Beside the left shoe of a walking exoskeleton stands an upright that joins the ankle's flexion pivot to the foot plate. Ten a year.

Measured in mm from the pivot, with y backward and z up:
- The pivot runs from side to side, in a pressed bush that needs a 12 H7 seat 25 long.
- A bracket turns on the outer side. Its blunt tongue points forward, with flanks at 25° to its middle line that would meet 25 from the pivot. M5 nuts, 8 across flats, are to stop the tongue at about 40° toes up and 30° toes down.
- The foot plate's top is at z −92. A foot angle, 50 long and 50 high, rises from it on the inner side.
- A heel strap is fixed to the inner side at (14, −30).
- The pack loads the foot with 235 N, 62 inward of this piece.

The seat's length gives the width, and the foot angle's 50 mm gives the depth, so a 50 × 25 × 2 mm tube suits both. The foot's load bends it by 235 N × 62 mm = 14.6 N·m, which is under 10 MPa even at the pivot's hole. S235 is plenty. The section is chosen for room, not strength.

The tube is sawn to 115 mm, from the foot plate's top to 23 mm above the pivot. Two 5.5 mm holes, at (−16, 17) and (−14, −20), take the stop bolts. The tongue then meets their nuts at 42° toes up and 32° toes down.

Four 4.9 mm rivet holes lie 20 and 40 mm above the plate and 15 mm either side of the middle. The rows share the bending moment at about 370 N a rivet. They are drilled through both walls, though the rivets grip only the inner one. A single hole in the inner wall takes the heel strap's rivet. One jig drills everything, and the pivot's seat is reamed through both walls together.

The model, in OpenSCAD:

```openscad
// Left ankle post.

$fn = 96;

// knee housings and ankle posts
CASE_W = 25;
CASE_H = 50;
CASE_WALL = 2;
CASE_R = 4;
M5_HOLE = 5.5;
RIVET_HOLE = 4.9;
TUBE_SEAT = 12;
POST_HEAD = 23;
SOLE_Z = -92;
TOES_DOWN_STOP = [-16, 17];  // y, z
TOES_UP_STOP = [-14, -20];
FOOT_RIVETS = [20, 40];
FOOT_RIVET_Y = 15;
HEEL_STRAP_Z = -30;
HEEL_RIVET_Y = 14;
eps = 0.1;

// A hole through both walls of the tube; at is its y, z.
module across(at, d) {
    translate([-CASE_W / 2 - eps, at[0], at[1]])
        rotate([0, 90, 0])
            cylinder(d = d, h = CASE_W + 2 * eps);
}

// A hole through the wall on the -x side only.
module heel_rivet_bore() {
    translate([-CASE_W / 2 - eps, HEEL_RIVET_Y, HEEL_STRAP_Z])
        rotate([0, 90, 0])
            cylinder(d = RIVET_HOLE, h = CASE_WALL + 2 * eps);
}

module rounded_rectangle(w, h, r) {
    offset(r = r)
        square([w - 2 * r, h - 2 * r], center = true);
}

module tube_section() {
    difference() {
        rounded_rectangle(CASE_W, CASE_H, CASE_R);
        rounded_rectangle(CASE_W - 2 * CASE_WALL, CASE_H - 2 * CASE_WALL, CASE_R - CASE_WALL);
    }
}

difference() {
    translate([0, 0, SOLE_Z])
        linear_extrude(height = POST_HEAD - SOLE_Z)
            tube_section();

    across([0, 0], TUBE_SEAT);
    for (stop = [TOES_DOWN_STOP, TOES_UP_STOP])
        across(stop, M5_HOLE);
    for (reach = FOOT_RIVETS, way = [-1, 1])
        across([way * FOOT_RIVET_Y, SOLE_Z + reach], RIVET_HOLE);
    heel_rivet_bore();
}
```
